Hold a sealed double-row ball bearing, 10 x 19 x 8 mm, against the inside of a 2 mm stainless steel plate at the driven end of a robot's mop roller. The plate has a 15 mm hole on the axis and three 3.4 mm holes on a 31 mm circle; the roller's end turns 10 mm from the plate, and a 13 mm shaft collar passes through toward it. A removable hood clips round the outside at 40 mm diameter. A belt pulls the shaft sideways with about 130 N, 12.5 mm beyond the bearing's middle, and everything is splashed with dirty water. 1,000 a year.

With 10 mm between plate and roller, the housing is 9.5 mm long: an 8 mm deep seat, which the bearing fills flush, and a 1.5 mm floor. The plate's smaller hole covers the open side, so the bearing is trapped without a circlip.

The floor has a 16 mm bore, which holds the outer ring and clears the 13 mm collar by 1.5 mm all round. The belt's pull makes 130 N x 12.5 mm = 1.6 N m of tilt, which the two rows of balls pass to the full depth of the seat.

Three M3 threads run right through, with 4.5 mm of wall to the seat and 3 mm to the outside. The plain 40 mm rim is what the hood grips.

It is turned from 6061 bar, with the seat cut in the first chucking. Bare 6061 stands up well to fresh water, but its corrosion beside the stainless plate is to be tested.

The part in CadQuery (millimetres):

```python
"""Bearing housing."""

import cadquery as cq

SPINDLE_BEARING = (10, 19, 8)
HOUSING_D = 40
HOUSING_L = 9.5
HOUSING_SCREWS = (31, 3)  # circle diameter, count

EDGE = 0.5


def housing_profile():
    """z = 0 lies on the steel plate, which shuts the bearing in; the roller is toward -z."""
    seat, deep = SPINDLE_BEARING[1] / 2, SPINDLE_BEARING[2]
    rim = HOUSING_D / 2
    return [
        (8, -HOUSING_L),
        (rim - EDGE, -HOUSING_L),
        (rim, -HOUSING_L + EDGE),
        (rim, -EDGE),
        (rim - EDGE, 0),
        (seat + EDGE, 0),
        (seat, -EDGE),
        (seat, -deep),
        (8, -deep),
    ]


screw_circle, screw_count = HOUSING_SCREWS
screw_holes = (
    cq.Workplane("XY")
    .polarArray(screw_circle / 2, -90, 360, screw_count)
    .circle(3 / 2)
    .extrude(-HOUSING_L)
)

housing = (
    cq.Workplane("XZ")
    .polyline(housing_profile())
    .close()
    .revolve(360, (0, 0, 0), (0, 1, 0))
    .cut(screw_holes)
)

result = housing
```
